We need the inner frame of a cabinet door with a formed plastic shell. Measure from the hinge axis toward the latch, up from mid-height, and outward from the door's flat inner face.

The axis is 17 mm outward. The shell is 402 high with 3 mm walls; its outer wall's inside lies 65 outward. Near the hinge that wall curves in at 97 inside radius, about a point 66 toward the latch and 32 inward. Its free edge is at 333.5. The upper latch corner is cut away above 165.5 and beyond 231.5, and this step's inner corner is rounded to 14.5 outside radius.

Hinge plates lie flat against the frame at heights ±195. Each has a bush, 11.05 across, on the axis and an M5 thread at 50. A push on the open door puts 0.67 kN on the lower one's thread. A catch is screwed on at 311, at heights 13 and 27, M4, from the inner side only.

It also closes the shell's back. 400 a year, indoors.

A folded tray closes the back and stiffens the shell in one piece. I take 1.9 mm aluminium 5052, which folds well. 0.67 kN on a 5 mm screw in that thickness is about 70 MPa of bearing pressure.

The back runs from 21 mm behind the axis to 329 toward the latch. Its top and bottom flanges stand at ±195, where the hinge plates lie, and end in 18 mm lips that are bonded to the shell with 0.15 mm of adhesive. Near the hinge, the flanges are trimmed to a 92.5 mm curve, inside the shell's corner, and the lips end square at 68. A 30 mm edge turned outward at the latch side gives more bonding area and stiffens the edge that people pull. It stands up to 1.5 mm off the shell's wall, so it needs a thick bead of gap-filling adhesive, not the lips' 0.15 mm.

The upper latch corner is cut back 7 mm from the outside of the shell's step, and the cut's corner is rounded to 21.5, which clears the step's wall by 4, also in the corner. A square cut at 10 mm would leave 7 open there, and 17 in the step's rounded corner, which is too wide to seal well. Another 3 mm are open along top and bottom, 4.6 at the hinge end, and 6.5 for a short way at the two ends of the turned edge, where the back stops at 324 and the shell's inside lies at 330.5. I have the slots all round filled with an elastic sealant that doesn't sag, once the shell is on. It is wiped flush, so that the door's inner face stays flat, and it closes the back. The bush seats are reamed after bending, so that both lie on one axis. The catch's two holes, 5.4 mm, take pressed-in nuts, as nobody reaches behind them once the shell is on.

CAD program (build123d, mm):

```python
"""Mirrored door tray. x runs outward, and the door's flat inner face is x = 202; y runs toward the latch, and the hinge axis is at y = -336; z is up from mid-height.
make_door_tray draws the opposite hand, with the cut corner below; the end of the program mirrors it. The skin is the door's plastic shell."""

import functools
from build123d import *

HALF_W, HALF_L, CORNER, TOP = 270, 370, 100, 1289
CORNER_X, CORNER_Y = HALF_W - CORNER, HALF_L - CORNER
WALL = 3
LOCK_L = 204
LOCK_H = 74
TIER = 410
DOOR_X = 202
DOOR_GAP = 2.5
PIVOT_X = 219
PIVOT_Y = 336
HINGE_ARM = 50
TRAY_T, TRAY_Z, TRAY_Y, TRAY_LIP, TRAY_EDGE_Y, TRAY_EDGE = 1.9, 195, (-357, -12), 18, -7, 30
GLUE_LINE = 0.15  # between the tray's lips and the skin
NOTCH_CUT, NOTCH_R = 7, 14.5  # how far the tray is cut back from the outside of the skin's step, and the radius of that step's corner
DOOR_BUSH_D = 11
BOLT_AT = (173, -25)
STRIKE_SCREW_Z = (13, 27)
CLINCH = {4: (5.4, 7.9, 2), 5: (6.35, 8.7, 2), 6: (8.7, 11, 4)}  # hole, body, height
CLEAR = {3: 3.4, 4: 4.5, 5: 5.5, 6: 6.6, 8: 9}


def pins(plane, spots, d, length=4 * TOP):
    """Round bodies through spots of a plane, to both sides of it: what a drill takes away."""
    return [Solid.make_cylinder(d / 2, length, Plane(plane.from_local_coords((*spot, -length / 2)), z_dir=plane.z_dir)) for spot in spots]


def folded(corners, thickness, radius):
    """The section of a bent sheet. corners run along one face, and the metal lies to their left."""
    points = [Vector(*c) for c in corners]
    ways = [(b - a).normalized() for a, b in zip(points, points[1:])]
    lefts = [Vector(-w.Y, w.X) for w in ways]
    mitres = [lefts[0], *((a + b) / (1 + a.dot(b)) for a, b in zip(lefts, lefts[1:])), lefts[-1]]
    backs = [p + m * thickness for p, m in zip(points, mitres)]
    with BuildSketch() as section:
        Polygon(*points, *backs[::-1], align=None)
        for k in range(1, len(points) - 1):
            inner, outer = (backs[k], points[k]) if ways[k - 1].cross(ways[k]).Z > 0 else (points[k], backs[k])
            fillet(section.vertices().sort_by_distance(inner)[0], radius)
            fillet(section.vertices().sort_by_distance(outer)[0], radius + thickness)
    return section.sketch


def bent(plane, corners, thickness, start, end, radius=None):
    """That section on a plane, drawn out from start to end along its normal."""
    with BuildPart() as sheet:
        extrude(plane.offset(start) * folded(corners, thickness, radius or thickness), amount=end - start, dir=plane.z_dir)
    return sheet.part


SECTION = Plane.XZ  # x to the right, z up, drawn out toward -y
NOTCH_Y, NOTCH_Z = -LOCK_L / 2 - DOOR_GAP, -TIER / 2 + LOCK_H / 2 + DOOR_GAP
PIVOT = (PIVOT_X, -PIVOT_Y)
HINGE_SCREW = (PIVOT_X, HINGE_ARM - PIVOT_Y)


@functools.cache
def make_door_tray():
    """Closes the skin from behind: its lips and its turned-in latch edge are bonded to the skin, and its flanges carry the hinge plates."""
    face, (y0, y1) = HALF_W - WALL - GLUE_LINE, TRAY_Y
    corners = [(face, TRAY_Z - TRAY_LIP), (face, TRAY_Z), (DOOR_X, TRAY_Z), (DOOR_X, -TRAY_Z), (face, -TRAY_Z), (face, TRAY_LIP - TRAY_Z)]
    with BuildPart() as tray:
        add(bent(SECTION, corners, TRAY_T, -y1, -y0))
        with BuildSketch():  # clear of the skin's round corner
            with Locations((CORNER_X, -CORNER_Y + 2)):
                Rectangle(2 * CORNER, 2 * CORNER, align=(Align.MIN, Align.MAX))
            with Locations((CORNER_X, -CORNER_Y - 2)):
                Circle(CORNER - 7.5, mode=Mode.SUBTRACT)
        extrude(amount=TIER, both=True, mode=Mode.SUBTRACT)
        with BuildSketch(Plane.YZ):  # 4 off the wall of the skin's step, also in its corner; sealant fills the slot
            with Locations((NOTCH_Y - NOTCH_CUT, NOTCH_Z + NOTCH_CUT)):
                RectangleRounded(TIER, TIER, NOTCH_R + NOTCH_CUT, align=(Align.MIN, Align.MAX))
        extrude(amount=HALF_W, mode=Mode.SUBTRACT)
        add(bent(Plane.XY, [(DOOR_X + TRAY_EDGE, TRAY_EDGE_Y), (DOOR_X, TRAY_EDGE_Y), (DOOR_X, y1 - 10)], TRAY_T, NOTCH_Z + 14, TRAY_Z - 10))
        add(pins(Plane.XY, [PIVOT], DOOR_BUSH_D) + pins(Plane.XY, [HINGE_SCREW], CLEAR[5]), mode=Mode.SUBTRACT)
        add(pins(Plane.YZ, [(BOLT_AT[1], z) for z in STRIKE_SCREW_Z], CLINCH[4][0]), mode=Mode.SUBTRACT)
    return tray.part


with BuildPart() as tray:
    add(mirror(make_door_tray(), Plane.XY, mode=Mode.PRIVATE))
    add(pins(Plane.YZ.offset(DOOR_X + TRAY_T / 2), [(BOLT_AT[1], -z) for z in STRIKE_SCREW_Z], CLINCH[4][0], TRAY_T))
    add(pins(Plane.YZ, [(BOLT_AT[1], z) for z in STRIKE_SCREW_Z], CLINCH[4][0]), mode=Mode.SUBTRACT)

result = tray.part
```
